People scrape keys across the front of a lock cylinder every day. This cover takes that wear, and keeps a small sliding shutter in place beneath it.

Depths from the cover's outer face, on the cylinder's axis:
- Cylinder head: 14.8 mm in diameter with a 0.7 mm edge radius, starting 0.4 mm deep. From 2.8 to 3.6 mm deep it tapers to 14.1 mm.
- It turns in a seat 4 mm deep, 16.4 mm in diameter at the face and 16.1 mm at the bottom.
- Key: blade 7 x 2 mm, passing on the axis. Its shoulders, 10 mm across, stop on the cover.
- It must never come off in use, and it turns with the cylinder.
- Salt spray for 24 hours; it is visible.
- 100,000 a year.

The 0.4 mm in front of the head sets the sheet thickness. Stainless 304 resists both key and salt without plating, which would wear through round the slot.

The shape is a drawn cup, 15.6 mm in diameter and 3.6 mm deep, with an outer edge radius of 1.1 mm that follows the head's 0.7 mm. It leaves at least 0.3 mm all round in the seat, so it turns freely.

The slot is 2.4 x 7.6 mm. The key passes with 0.2 mm to spare on each side in thickness and 0.3 mm in width, and its 10 mm shoulders still find 1.2 mm of metal at each end.

After the cup is on, its rim is crimped in by 0.35 mm along the head's taper. That holds it for good without a screw or glue.

CAD program (FreeCAD, mm):

```python
"""Cap. A drawn cup whose rim is crimped in under the plug's head."""

import math

import FreeCAD as App
import Part
from FreeCAD import Vector

face_z = 4
cap_d = 15.6
cap_t = 0.4
cap_h = 3.6
cap_r = 1.1
cap_slot = (2.4, 7.6)
crimp_z = 1.2
crimp_in = 0.35
crimp = crimp_in

r, knee = cap_d / 2, crimp_z - face_z


def corner(radius):
    """The point halfway round the cup's rounded corner."""
    d = radius * math.sqrt(0.5)
    return Vector(r - cap_r + d, 0, -cap_r + d)


outer_top = Vector(r - cap_r, 0, 0)
outer_side = Vector(r, 0, -cap_r)
inner_side = Vector(r - cap_t, 0, -cap_r)
inner_top = Vector(r - cap_r, 0, -cap_t)

top = Part.makePolygon([Vector(0, 0, 0), outer_top])
outer_arc = Part.Arc(outer_top, corner(cap_r), outer_side).toShape()
wall = Part.makePolygon([
    outer_side,
    Vector(r, 0, knee),
    Vector(r - crimp, 0, -cap_h),
    Vector(r - cap_t - crimp, 0, -cap_h),
    Vector(r - cap_t, 0, knee),
    inner_side,
])
inner_arc = Part.Arc(inner_side, corner(cap_r - cap_t), inner_top).toShape()
underside = Part.makePolygon([inner_top, Vector(0, 0, -cap_t), Vector(0, 0, 0)])

profile = Part.Wire(
    top.Edges + [outer_arc] + wall.Edges + [inner_arc] + underside.Edges
)
cup = Part.Face(profile).revolve(Vector(0, 0, 0), Vector(0, 0, 1), 360)

slot_w, slot_l = cap_slot
slot = Part.makeBox(slot_w, slot_l, cap_t, Vector(-slot_w / 2, -slot_l / 2, -cap_t))
slot = slot.makeFillet(0.3, [e for e in slot.Edges if e.BoundBox.ZLength > cap_t / 2])

result = cup.cut(slot)
Part.show(result)
```
